Joins a tubular landing leg to the flat underside of a spray drone's frame corner.

Datum: the point where the leg's axis meets that underside; x and y lie in the face, z points up.
- Frame: M5 threads at (23.0, -38.4), (57.0, -42.4) and (57.0, -0.4) mm.
- Leg axis: going down, it moves 0.254 mm toward +x and 0.109 mm toward -y for each millimetre of drop.
- Leg: aluminium tube 28 mm outside, 25 mm inside. It begins 30 mm down the axis.
- An M5 bolt crosses the leg 66 mm down the axis, square to it. Seen from above it runs 42° from +x toward +y.
- Hard landing: 714 N upward, with about 40 N m of sideways bending at the top of the leg.
- Outdoors, with mud and crop chemicals.
- Yearly need: 4,000.

The leg leaves the frame at a compound angle of about 15°, so the part is a plate with a leaning spigot. At 4,000 a year a die casting in A380 has that angle straight from the die. Bare A380 corrodes in mud and crop chemicals, so the part is painted, with the spigot masked to keep it clean for the epoxy.

The plate is 6 mm thick and takes the three screws. A boss leads down to the leg's end at 30 mm, and two 5 mm gussets tie it to the plate on the side where the screws are.

The spigot goes 56 mm into the leg. It is cast with stock and milled to 24.8 mm, because a drafted spigot would touch the tube only at one end. That leaves 0.1 mm all round for epoxy; a 0.8 mm lead-in helps it enter. The cross bolt holds the joint while it cures and stays as a second load path.

A bore of about 17 mm runs right through and keeps the walls even for casting. At the bolt hole, the spigot's weakest place, 40 N m gives about 49 MPa.

The model, in CadQuery:

```python
"""Leg plug A. Its origin is the brief's datum, but z runs up the leg's axis and y along the cross bolt.

PLUG_FACE is the frame's underside, with x and y as in the brief but measured from the arm's hinge: the datum lies there at (-109.0, 21.4).
"""

import math
import cadquery as cq

ROTOR_HALF = 767          # rotor axes from the middle, along and across
ARM_Z = 548               # height of arms, rails and beams
ARM_ANGLE = 48            # an open arm, from the nose line
ARM_LENGTH = 680          # hinge seam to rotor axis
BOX_H = 65
BLOCK_FRONT = -38
GLUE_GAP = 0.1
LEG_D, LEG_WALL, LEG_BEND = 28, 1.5, 60
LEG_TOP_Y, TRACK_HALF, LEG_RAKE = 195, 252, 14
SKID_HALF = 270
LEG_SHOULDER, PLUG_LENGTH, PLUG_PLATE, PLUG_BOLT = 30, 86, 6, 66
PLUG_D, PLUG_LEAD = LEG_D - 2 * LEG_WALL - 2 * GLUE_GAP, 0.8      # the milled spigot
PLUG_RIB, PLUG_RIB_ENDS = 5, ((-44, 2), (-66, -25))               # two gussets from the boss to the plate
PLUG_SCREWS = ((-86, -17), (-52, -21), (-52, 21))
FOOT_R = 23
CLEAR = {2.5: 2.9, 3: 3.4, 4: 4.5, 5: 5.5, 6: 6.6, 8: 9}


def sin(degrees): return math.sin(math.radians(degrees))


def cos(degrees): return math.cos(math.radians(degrees))


def tan(degrees): return math.tan(math.radians(degrees))


HINGE_X, HINGE_Y = ROTOR_HALF - ARM_LENGTH * cos(ARM_ANGLE), ROTOR_HALF - ARM_LENGTH * sin(ARM_ANGLE)
HINGE = cq.Location((HINGE_X, HINGE_Y, 0), (0, 0, 1), ARM_ANGLE)  # the rear right hinge, from the frame's middle
LOOP_DROP = ARM_Z - BOX_H / 2 - FOOT_R
LOOP_SPLAY = math.degrees(math.atan2(TRACK_HALF - LEG_TOP_Y, LOOP_DROP))
LOOP_H = LOOP_DROP / cos(LOOP_SPLAY)
LEG_LENGTH = (LOOP_H - LEG_BEND * (1 + sin(LEG_RAKE))) / cos(LEG_RAKE)
LEG_TOP_X = SKID_HALF + LEG_BEND * cos(LEG_RAKE) - LEG_LENGTH * sin(LEG_RAKE)
LOOP = cq.Location((0, LEG_TOP_Y, -BOX_H / 2), (1, 0, 0), LOOP_SPLAY)     # the right loop, from the frame's middle

PLUG_FRAME = HINGE.inverse * LOOP * cq.Location((LEG_TOP_X, 0, 0), (0, 1, 0), -LEG_RAKE)
PLUG_FACE = cq.Plane(PLUG_FRAME.inverse * cq.Location((0, 0, -BOX_H / 2)))


def gusset(end):
    """A rib from the boss to the plate, thicker toward the plate."""
    toe = PLUG_FACE.toWorldCoords((*end, 1 - PLUG_PLATE))
    reach = math.hypot(toe.x, toe.y)
    side = [(0, 3), (reach, toe.z + 2), (reach - 0.5, toe.z), (LEG_D / 2, 1 - LEG_SHOULDER), (0, 1 - LEG_SHOULDER)]
    low, high = PLUG_RIB / 2, PLUG_RIB / 2 + 55 * tan(1)
    section = [(-low, -LEG_SHOULDER), (low, -LEG_SHOULDER), (high, 55 - LEG_SHOULDER), (-high, 55 - LEG_SHOULDER)]
    return (
        cq.Workplane("XZ").polyline(side).close().extrude(PLUG_RIB, both=True)
        .intersect(cq.Workplane("YZ").polyline(section).close().extrude(reach + 5, both=True))
        .rotate((0, 0, 0), (0, 0, 1), math.degrees(math.atan2(toe.y, toe.x)))
    )


def plug_casting():
    """A plate under the corner, with a gusseted boss and a spigot for the leg."""
    top_x, top_y, _ = PLUG_FRAME.toTuple()[0]
    corners = [(top_x - 26, top_y + 9), (top_x + 19, -27), (BLOCK_FRONT - 2, -32), (BLOCK_FRONT - 2, 32), (top_x - 8, top_y + 22)]
    plate = cq.Sketch().polygon(corners + corners[:1]).vertices().fillet(9)
    plug = cq.Workplane(PLUG_FACE).placeSketch(plate).extrude(-PLUG_PLATE, taper=19)

    # The spigot is milled round and parallel, with a lead-in
    r = PLUG_D / 2
    boss_r = (LEG_D + 1.5) / 2
    profile = [
        (0, 6), (boss_r, 6), (boss_r - (6 + LEG_SHOULDER) * tan(1), -LEG_SHOULDER),
        (r, -LEG_SHOULDER), (r, PLUG_LEAD - PLUG_LENGTH), (r - PLUG_LEAD, -PLUG_LENGTH), (0, -PLUG_LENGTH),
    ]
    plug = plug.union(cq.Workplane("XZ").polyline(profile).close().revolve(360, (0, 0), (0, 1)))
    for end in PLUG_RIB_ENDS:
        plug = plug.union(gusset(end))

    above = cq.Workplane(PLUG_FACE).rect(500, 500).extrude(50)
    core = cq.Workplane("XY").workplane(offset=8).circle((LEG_D - 9.8) / 2).extrude(-(PLUG_LENGTH + 9), taper=0.7)
    return plug.cut(above).cut(core)


def make_leg_plug_a():
    screws = cq.Workplane(PLUG_FACE).pushPoints(PLUG_SCREWS).circle(CLEAR[5] / 2).extrude(-(PLUG_PLATE + 1))
    bolt = cq.Workplane("XZ", origin=(0, 0, -PLUG_BOLT)).circle(CLEAR[5] / 2).extrude(LEG_D / 2, both=True)
    return plug_casting().cut(screws).cut(bolt)


result = make_leg_plug_a()
```
